- Holds a forearm tray on the armrest tube of a walking trainer. Two holders, 110 mm apart, share one tray.
- Tube: 30 mm steel, powder-coated after bending. The holder can only come on over its free front end.
- Tray: 3 mm sheet with a flat bottom 65 mm wide, centred over the tube. Two countersunk M4 × 10 screws, 30 mm apart across the tube, come down through it into each holder.
- A patient leans with 500 N, up to 63 mm off the tube's axis, so each holder must resist 16 N m of twist.
- The tray's place along the tube is set with a hand tool.
- Sweat and disinfectant; 400 a year.

The tray must slide to fit the patient and then not turn, so this is a slit collar. The bore is 30.3 mm, because the coating adds to the tube's 30. A 5 mm slit below is drawn together by an M5 screw, clear on one side and tapped on the other. At 5 kN of screw force, friction holds at least 0.15 × 2 × 5,000 × 0.015 = 22 N m against 16. An M5 screw through the side backs it up if the coating is slippery.

The flat top lies 22 mm above the tube's centre. That leaves room for two M4 threads 10 mm deep, which end about 4 mm above the bore.

The profile is constant over 18 mm, so it mills quickly from 6061 plate, and it is anodised against sweat.

CAD program (CadQuery, mm):

```python
"""Rest clamp. Slit collar for the 30 mm armrest tube; y points up."""

import cadquery as cq

CLEAR = {2.5: 2.9, 3: 3.4, 4: 4.5, 5: 5.5, 6: 6.6, 8: 9, 10: 10.5}

BOW_D = 30
CLAMP_TOP = 22
CLAMP_T = 18
CLAMP_SCREW_Y = -22
TRAY_SCREWS = (-15, 15)
CLAMP_HALF = 21

# one side of the outline: x, y, corner radius
edge = [(14, -30, 3), (14, -15, 7), (CLAMP_HALF, -8, 10), (CLAMP_HALF, CLAMP_TOP, 1)]

clamp = (
    cq.Workplane("XY")
    .polyline([(x, y) for x, y, _ in edge] + [(-x, y) for x, y, _ in reversed(edge)])
    .close()
    .extrude(CLAMP_T / 2, both=True)
)
for _, y, radius in edge:
    clamp = clamp.edges("|Z").filter(lambda e: abs(e.Center().y - y) < 0.01).fillet(radius)

tube = cq.Workplane("XY").circle((BOW_D + 0.3) / 2).extrude(CLAMP_T / 2, both=True)
clamp = clamp.cut(tube)  # slides over the coated tube
clamp = clamp.cut(cq.Workplane("XY").center(0, -15).box(5, 30, CLAMP_T))

clamp_screw = cq.Workplane("YZ", origin=(0, CLAMP_SCREW_Y, 0))
clamp = clamp.cut(clamp_screw.circle(CLEAR[5] / 2).extrude(14))
clamp = clamp.cut(clamp_screw.circle(5 / 2).extrude(-14))

tray_screws = (
    cq.Workplane("XZ", origin=(0, CLAMP_TOP, 0))
    .pushPoints([(x, 0) for x in TRAY_SCREWS])
    .circle(4 / 2)
    .extrude(10)
)
clamp = clamp.cut(tray_screws)

set_screw = cq.Workplane("YZ").circle(5 / 2).extrude(-CLAMP_HALF)
clamp = clamp.cut(set_screw)  # for a set screw on the wearer's side

result = clamp
```
